Needed 100,000 times a year, this cover closes the base of a countertop cotton candy machine and lets in its cooling air; heights are from the table, plan positions from the spindle axis, with y to the back. It meets an egg-shaped shell at height 15 (reach 147.5 mm front, 103 mm sides, 106 mm back) that has a rebate about 0.9 mm inside its skin up to height 17, and it is held by 2.9 × 9.5 mm screws with 5.5 mm heads into shell bosses ending at height 50.5 at (±52, −88) and 59 at (±39, 67). Four feet with 8 mm necks, made for a 2 mm floor at height 6 to 8, snap in at (±74, −91) and (±62, 52), a motor of 38 mm diameter hangs on the axis down to height 17, the air path above is 1,600 mm² wide, and the mould must open straight.

The cover lies under mains wiring, so it is moulded in PP V0, with a 2 mm floor that suits the feet. Its wall rises to 0.4 mm short of the shell's edge, which leaves an even shadow line. A thin lip then enters the rebate with about 0.25 mm of play.

The shell's bosses end far above the floor. Instead of long screws I use hollow wells that rise to meet them. Each has a 7 mm bore for the screw head and a 2 mm end with a 3.4 mm hole, so 7.5 mm of the screw goes into the boss. The wells taper by 1° and release along the pull.

Eighteen radial slots, 30 × 3 mm, lie between radii 27 and 57, outside the motor. Together they open 18 × 88 = 1,584 mm², about the same as the path above, and 3 mm keeps fingers out.

The model, in CadQuery:

```python
"""Bottom cover."""

import math
import cadquery as cq

WALL, DRAFT = 2, 1
FLOOR_Z = 6
SEAM_Z = 15
LIP_Z = 17
SEAM_GAP = 0.4
FRONT_R = 147.5
SIDE_R = 101
BULGE = [1, 0.96, 0.84, 0.48, 0.13, 0, 0.01, 0.07, 0.09, 0.1]  # share of the front's extra reach beyond SIDE_R, each 20 degrees from front to back
CLEAR_D = 3.4
COVER_SCREWS = [(-52, -88, 50.5), (52, -88, 50.5), (-39, 67, 59), (39, 67, 59)]  # where boss and well meet
WELL_BORE = 7
FEET = [(-74, -91), (74, -91), (-62, 52), (62, 52)]
FOOT_NECK_D = 8
VENTS, VENT_R, VENT_L, VENT_W = 18, 42, 30, 3


def polar(r, angle):
    return r * math.cos(math.radians(angle)), r * math.sin(math.radians(angle))


def outline(z, front, side):
    """The egg-shaped outline of the base at one height."""
    shares = BULGE[::-1] + BULGE[1:-1]
    points = [
        cq.Vector(*polar(side + (front - side) * share, 90 + 360 * k / len(shares)), z)
        for k, share in enumerate(shares)
    ]
    edge = cq.Edge.makeSpline(points, periodic=True, parameters=list(range(len(points) + 1)))
    return cq.Wire.assembleEdges([edge])


def band(z0, inset0, z1, inset1):
    """A drafted slab that lies so far inside the seam's outline at two heights."""
    return cq.Workplane(
        obj=cq.Solid.makeLoft(
            [outline(z, FRONT_R - inset, SIDE_R - inset) for z, inset in ((z0, inset0), (z1, inset1))]
        )
    )


def screw_wells(grow):
    """The wells that take the bottom cover's screws up to the shell, so much larger than their bore."""
    wells = []
    for x, y, z in COVER_SCREWS:
        height = z - WALL + grow - FLOOR_Z
        top_r = WELL_BORE / 2 + 0.8 * grow
        bottom_r = top_r + height * math.tan(math.radians(DRAFT))
        wells.append(cq.Solid.makeCone(bottom_r, top_r, height, pnt=cq.Vector(x, y, FLOOR_Z)))
    return cq.Workplane().newObject(wells)


cover = band(FLOOR_Z, 1.2, SEAM_Z - SEAM_GAP, 0).edges("<Z").fillet(2.5)
cover = cover.union(band(SEAM_Z - SEAM_GAP, 1.15, LIP_Z, 1.2))  # lip
cover = cover.cut(band(FLOOR_Z + WALL, 3.1, LIP_Z + 1, 1.9))
cover = cover.union(screw_wells(WALL))
cover = cover.edges().filter(lambda e: abs(e.Center().z - (FLOOR_Z + WALL)) < 0.01).fillet(WALL / 2)
cover = cover.cut(screw_wells(0))

floor = cq.Workplane("XY", origin=(0, 0, FLOOR_Z))
cover = cover.cut(floor.polarArray(VENT_R, 0, 360, VENTS).slot2D(VENT_L, VENT_W).extrude(WALL))
cover = cover.cut(floor.pushPoints(FEET).circle(FOOT_NECK_D / 2).extrude(WALL))
for screw in COVER_SCREWS:
    cover = cover.cut(cq.Workplane("XY", origin=screw).circle(CLEAR_D / 2).extrude(-WALL))

result = cover
```
